A sauna hygrometer needs its scale plate, which also carries the pointer's bearing. Heights are from the plate's front face.

- Seat: a 45 degree cone in the case, widening towards the front. The plate's back edge should rest where the cone is 95.5 mm across. At 12 o'clock it has a round notch, 2.2 mm across, centred on a 96.1 mm circle; use it to keep the scale upright.
- A ring presses on the front between 91.8 and 94.8 mm diameter.
- The bearing bush enters the centre from the front: neck 3.25 mm, 0.7 mm long, under a 4.2 mm head.
- Scale: 0 to 100 % clockwise over 270 degrees, symmetrical about 12 o'clock, marked every 5 %, and every 1 % from 5 to 30 %. The pointer reaches 32 mm radius.
- A screwdriver may push the centre forward with 30 N. More than 1 mm of bow would bring the pointer's hub onto the glass.
- Steam at 100 °C; legible for years. Yearly need: 30,000.

Bow settles the sheet. Taken as a disc supported at its edge, and by the formula for small bows, 0.8 mm aluminium bows about 1 mm under 30 N and 0.6 mm about 2.4 mm. Both are more than the sheet's own thickness, so the sheet also stretches, which stiffens it. With x as bow over thickness, x + 0.27 x³ equals the small-bow value: 1.27 for 0.8 mm sheet, so x = 1.0 and the bow is about 0.8 mm; 4.0 for 0.6 mm sheet, so x = 1.96 and the bow is about 1.2 mm. The 0.8 mm sheet keeps about 0.2 mm of the allowance; 0.6 mm would push the hub into the glass. I use 5052-H32, with outline and centre hole struck together in a compound die.

The hole is 3.2 mm, so the bush's neck goes in 0.05 mm tight. A lug 1.2 mm wide stands 0.6 mm proud in the notch and holds the scale upright to about half a degree.

One engraved punch sinks every line in a single stroke. The lines are V-grooves that hold black paint below the pale face. Every tenth per cent gets a 0.6 mm line and the others 0.3 mm. The deepest groove is 0.24 mm, 0.3 of the sheet, which limits distortion. Ticks start at about 32 mm radius, where the pointer ends. The 5 % ticks run to an arc at 41.5 mm and the 1 % ticks stop at 36 mm.

The model, in CadQuery:

```python
"""Dial."""

import cadquery as cq

CORNER_R = 0.3
KEY_W = 1.2
KEY_L = 0.6
DIAL_D, DIAL_T, DIAL_HOLE = 95.5, 0.8, 3.2
SWEEP = 270
PER_CENT = SWEEP / 100
ZERO_AT = 90 + SWEEP / 2
SCALE_R, FINE_R, TICK_R = 41.5, 36, 32.3  # ticks run outward from TICK_R
BOLD_W, THIN_W, ARC_W = 0.6, 0.3, 0.4
SINK = 0.4  # the lines are V-grooves, this share of their width deep
TICKS = {  # width, outer radius, readings
    "bold": (BOLD_W, SCALE_R, range(0, 101, 10)),
    "thin": (THIN_W, SCALE_R, range(5, 100, 10)),
    "fine": (THIN_W, FINE_R, [rh for rh in range(5, 30) if rh % 5]),
}


def angle_of(reading):
    return ZERO_AT - PER_CENT * reading


def tick_groove(width, outer_r):
    """A V-groove along +x, below z = 0."""
    depth = SINK * width
    cone = cq.Workplane(obj=cq.Solid.makeCone(0, width / 2, depth, cq.Vector(0, 0, -depth)))
    return (
        cq.Workplane("YZ", origin=(TICK_R, 0, 0))
        .polyline([(-width / 2, 0), (0, -depth), (width / 2, 0)])
        .close()
        .extrude(outer_r - TICK_R)
        .union(cone.translate((TICK_R, 0, 0)))
        .union(cone.translate((outer_r, 0, 0)))
    )


grooves = [(tick_groove(width, outer_r), readings) for width, outer_r, readings in TICKS.values()]

key = (
    cq.Workplane("XY")
    .center(0, DIAL_D / 2)
    .rect(KEY_W, 2 * KEY_L)
    .extrude(-DIAL_T)
    .edges("|Z")
    .fillet(CORNER_R)
)
arc = (
    cq.Workplane("XZ")
    .polyline([(SCALE_R - ARC_W / 2, 0), (SCALE_R, -SINK * ARC_W), (SCALE_R + ARC_W / 2, 0)])
    .close()
    .revolve(SWEEP, (0, 0, 0), (0, 1, 0))
    .rotate((0, 0, 0), (0, 0, 1), angle_of(100))
)
dial = (
    cq.Workplane("XY")
    .circle(DIAL_D / 2)
    .circle(DIAL_HOLE / 2)
    .extrude(-DIAL_T)
    .union(key)
    .cut(arc)
)
for groove, readings in grooves:
    for rh in readings:
        dial = dial.cut(groove.rotate((0, 0, 0), (0, 0, 1), angle_of(rh)))

result = dial
```
